Please design the plate that closes a bench robot's cast base from below and carries its electrics (1.9 kg).

Datum: middle of the base, 210 mm behind its front face; x right, y rear.

- Casting rim: x ±210, y -210 to 258, but only to 254 between x ±191, where the rear panel is let in; M4 threads at x ±198, y -192, 30, 125.
- Feet, M6 studs into the casting: x ±191, y -156, 228.
- 48 V supply, M4, takes 3 mm of screw: x 93, 143; y -30, 120.
- 24 V supply, M3: x 5; y -25, 30.
- Drivers, M4: x -140; y -184, -72, -60, 52, 64, 176.
- Relay, M4: x -40, 20; y 112. Filter, M4: x 43, 97; y 196.
- Earths, M4: (152, 165), (128, 165), (45, 75).
- Board standoffs, 4.2 mm shank, pressed: x -85, -5, 75; y -175, -75.

A rear fan draws 38 m³/h; right of the board is free. 400 a year.

The plate is a flat carrier with many holes, an earth and an air inlet. Laser-cut 5052 aluminium does nearly all of it without tooling, and left bare it gives the earth screws clean metal.

- **Thickness:** 2 mm. An M4 x 5 screw then enters the 48 V supply by exactly the 3 mm allowed.
- **Outline:** 416 x 458 mm, 2 mm inside the casting's sides and 5 mm inside its front and its rear corners, so no edge stands out.
- **Holes:** 6.6 mm for the feet, 4.5 for M4 and 3.4 for M3. The feet clamp the plate against the casting, so their load doesn't bend it.
- **Standoffs:** six 4.2 mm holes are drilled, not lasered, because the shanks are pressed in.
- **Air:** sixteen slots, 4 x 44 mm, lie right of the board. They open about 2,760 mm², so 38 m³/h enters at 3.8 m/s, and fingers stay out.

The part in build123d (millimetres):

```python
"""Bottom plate."""

import math
from collections import namedtuple
from build123d import *

FOOT_H = 25
FEET = [(x, y) for x in (-191, 191) for y in (-156, 228)]
TRAY_T, TRAY_HALF, TRAY_FRONT, TRAY_REAR = 2, 208, -205, 253
BASE_BOTTOM = FOOT_H + TRAY_T
TRAY_SCREWS = [(x, y) for x in (-198, 198) for y in (-192, 30, 125)]
BOARD_AT = (-5, -125)
BOARD_HOLES = [(x, y) for x in (-80, 0, 80) for y in (-50, 50)]
DRIVER_EARS = 112
DRIVER_X = -140
DRIVER_YS = {"Y": -128, "Z": -4, "X": 120}
MOTOR_SUPPLY_AT = (118, 45)
MOTOR_SUPPLY_HOLES = [(x, y) for x in (-25, 25) for y in (-75, 75)]
LOGIC_SUPPLY_AT = (5, 5)
LOGIC_SUPPLY_HOLES = [(0, -30), (0, 25)]
RELAY_AT = (-10, 112)
RELAY_EARS = 60
FILTER_AT = (70, 196)
FILTER_EARS = 54
BASE_EARTH = (45, 75)
EARTH_ATS = [(152, 165), (128, 165), BASE_EARTH]  # on the bottom plate: from the inlet, to the rear panel, to the casting
VENT_W = 4
TRAY_VENTS = [(x, y) for x in range(100, 171, 10) for y in (-160, -105)]
VENT_L = 44
PITCH = {3: 0.5, 4: 0.7, 5: 0.8, 6: 1}
CLEAR = {3: 3.4, 4: 4.5, 5: 5.5, 6: 6.6}
LEAD_IN, DRILL_POINT = 0.3, 140
SLOT_RUN = 2
DOWN = (0, 0, -1)
Holes = namedtuple("Holes", "kind d depth way at through sink along", defaults=(True, None, None))


def pilot(holes):
    """Diameter and full depth of the drill that opens these holes."""
    d = {"tap": holes.d - PITCH.get(holes.d, 0), "ream": holes.d - 0.15, "drill": holes.d}[holes.kind]
    return round(d, 2), holes.depth + (0 if holes.through else {"tap": 3 * PITCH.get(holes.d, 0), "ream": 1, "drill": 0}[holes.kind])


def point_length(d):
    return d / 2 / math.tan(math.radians(DRILL_POINT / 2))


def slot_cutter(slots):
    with BuildPart() as cutter:
        for width, depth, taper in ((slots.d, slots.depth, 0), (slots.d + 2 * LEAD_IN, LEAD_IN, 45)):
            with BuildSketch(*[Plane(at, x_dir=slots.along, z_dir=slots.way) for at in slots.at]):
                SlotCenterToCenter(SLOT_RUN, width)
            extrude(amount=depth, taper=taper)
    return cutter.part


def add_holes(table):
    cutters = []
    for holes in table.values():
        if holes.kind == "slot":
            cutters.append(slot_cutter(holes))
            continue
        r, (core, full) = holes.d / 2, pilot(holes)
        mouth = [(holes.sink[0] / 2, 0), (holes.sink[0] / 2, -holes.sink[1]), (r, -holes.sink[1])] if holes.sink else [(r + LEAD_IN, 0), (r, -LEAD_IN)] if holes.kind == "ream" else [(r, 0)]
        wall = full if holes.kind == "ream" else holes.depth
        floor = [(0, -wall)] if holes.through else [(core / 2, -wall)] * (wall < full) + [(core / 2, -full), (0, -full - point_length(core))]
        with BuildPart() as cutter:
            with BuildSketch(Plane.XZ):
                Polygon((0, 0), *mouth, (r, -wall), *floor, align=None)
            revolve(axis=Axis.Z)
        cutters += [place * cutter.part for place in seats(holes.at, holes.way)]
    add(cutters, mode=Mode.SUBTRACT)


def seats(points, way, depth=0):
    """Places for screws or pins that go in along way, depth below the given points."""
    return [Plane(Vector(p) + Vector(way) * depth, z_dir=-Vector(way)).location for p in points]


TRAY_HOLES = {"standoff": Holes("drill", 4.2, TRAY_T, DOWN, [(BOARD_AT[0] + x, BOARD_AT[1] + y, BASE_BOTTOM) for x, y in BOARD_HOLES])}
MOTOR_SUPPLY_SCREWS = [(MOTOR_SUPPLY_AT[0] + x, MOTOR_SUPPLY_AT[1] + y) for x, y in MOTOR_SUPPLY_HOLES]
LOGIC_SUPPLY_SCREWS = [(LOGIC_SUPPLY_AT[0] + x, LOGIC_SUPPLY_AT[1] + y) for x, y in LOGIC_SUPPLY_HOLES]
DRIVER_SCREWS = [(DRIVER_X, y + side * DRIVER_EARS / 2) for y in DRIVER_YS.values() for side in (-1, 1)]
EAR_SCREWS = [(x + side * ears / 2, y) for (x, y), ears in ((RELAY_AT, RELAY_EARS), (FILTER_AT, FILTER_EARS)) for side in (-1, 1)]
TRAY_CUTS = [(CLEAR[6], FEET), (CLEAR[4], TRAY_SCREWS + MOTOR_SUPPLY_SCREWS + DRIVER_SCREWS + EAR_SCREWS + EARTH_ATS), (CLEAR[3], LOGIC_SUPPLY_SCREWS)]


def face_of(outline):
    with BuildSketch() as sketch:
        Polygon(*[corner[:2] for corner in outline], align=None)
        for u, v, *radius in outline:
            if radius and radius[0]:
                fillet(sketch.vertices().sort_by_distance((u, v, 0))[0], radius[0])
    face = sketch.face()
    return face if face.normal_at().Z > 0 else -face


def oblong(u0, u1, v0, v1, radius=0):
    return [(u0, v0, radius), (u1, v0, radius), (u1, v1, radius), (u0, v1, radius)]


TRAY_OUTLINE = oblong(-TRAY_HALF, TRAY_HALF, TRAY_FRONT, TRAY_REAR, 5)

with BuildPart() as plate:
    with BuildSketch(Plane.XY.offset(FOOT_H)):
        add(face_of(TRAY_OUTLINE))
        for d, centres in TRAY_CUTS:
            with Locations(*centres):
                Circle(d / 2, mode=Mode.SUBTRACT)
        with Locations(*TRAY_VENTS):  # air inlet
            SlotOverall(VENT_L, VENT_W, rotation=90, mode=Mode.SUBTRACT)
    extrude(amount=TRAY_T)
    add_holes(TRAY_HOLES)

result = plate.part
```
